- Ties the front and rear legs on one side of a bolted machine stand, so that they stay parallel when a heavy gantry above reverses.
- Datum: the floor, and the middle of the stand's side. The legs' facing sides are upright and 1,420 mm apart. The stretcher's axis lies 416 mm above the floor.
- Each leg face is 80 mm wide, with two vertical T-slots, 8.2 mm open and 40 mm apart. The stretcher is centred on the outer slot, 20 mm from the leg's outer edge.
- The gantry pushes this side frame with up to 235 N lengthwise. Shared by two legs, that is 118 N × 0.416 m = 49 N m at each end of the stretcher.
- It must go in sideways between standing legs.
- Splashed water and grit.
- 120 a year.

The stretcher only has to fill the gap and resist 49 N m at each end. A 40 × 40 mm slot profile in aluminium 6063-T6, sawn square to 1,420 mm, does both. With a section modulus near 4,900 mm³ the stress is 10 MPa.

The 40 mm width reaches exactly to the leg's outer edge, so nothing sticks out of the stand. Every face has a slot 8.2 mm wide, so corner brackets can grip the top and bottom faces at each end and share the moment as a couple.

The ends stay plain. Tapping the core would call for a screw through the leg and a drilled hole there; brackets need neither, and they let the bar slide in sideways after the legs are up. Two square cuts are the whole job.

CAD program (CadQuery, mm):

```python
"""Side stretcher, drawn upright along z about its own middle; in the stand it lies level, with that middle 416 above the floor."""

import cadquery as cq

CELL, CORNER_R, CORE_D, PROFILE_WALL = 40, 5, 6.8, 2.2
SLOT_W, SLOT_LIP, SLOT_DEEP = 8.2, 4.5, 12.2
SLOT_8 = [(SLOT_W / 2, 0), (SLOT_W / 2, SLOT_LIP), (7.2, SLOT_LIP), (7.2, PROFILE_WALL), (10.25, PROFILE_WALL), (10.25, 7.8), (5.85, SLOT_DEEP)]  # half a slot: across, deep
CORNER_VOID, VOID_R = 5.4, 1.5
LENGTH = 1500

length = LENGTH - 2 * CELL

piece = (
    cq.Workplane("XY")
    .box(CELL, CELL, length)
    .edges("|Z")
    .fillet(CORNER_R)
    .faces(">Z")
    .workplane()
    .hole(CORE_D)
)

half = [(CELL / 2 - d, a) for a, d in SLOT_8]
slot = (
    cq.Workplane("XY")
    .polyline(half + [(x, -y) for x, y in half[::-1]])
    .close()
    .extrude(length / 2, both=True)
)
for way in (0, 90, 180, 270):
    piece = piece.cut(slot.rotate((0, 0, 0), (0, 0, 1), way))

void_pitch = CELL - 2 * PROFILE_WALL - CORNER_VOID
voids = (
    cq.Workplane("XY")
    .rarray(void_pitch, void_pitch, 2, 2)
    .box(CORNER_VOID, CORNER_VOID, length)
    .edges("|Z")
    .fillet(VOID_R)
)

result = piece.cut(voids)
```
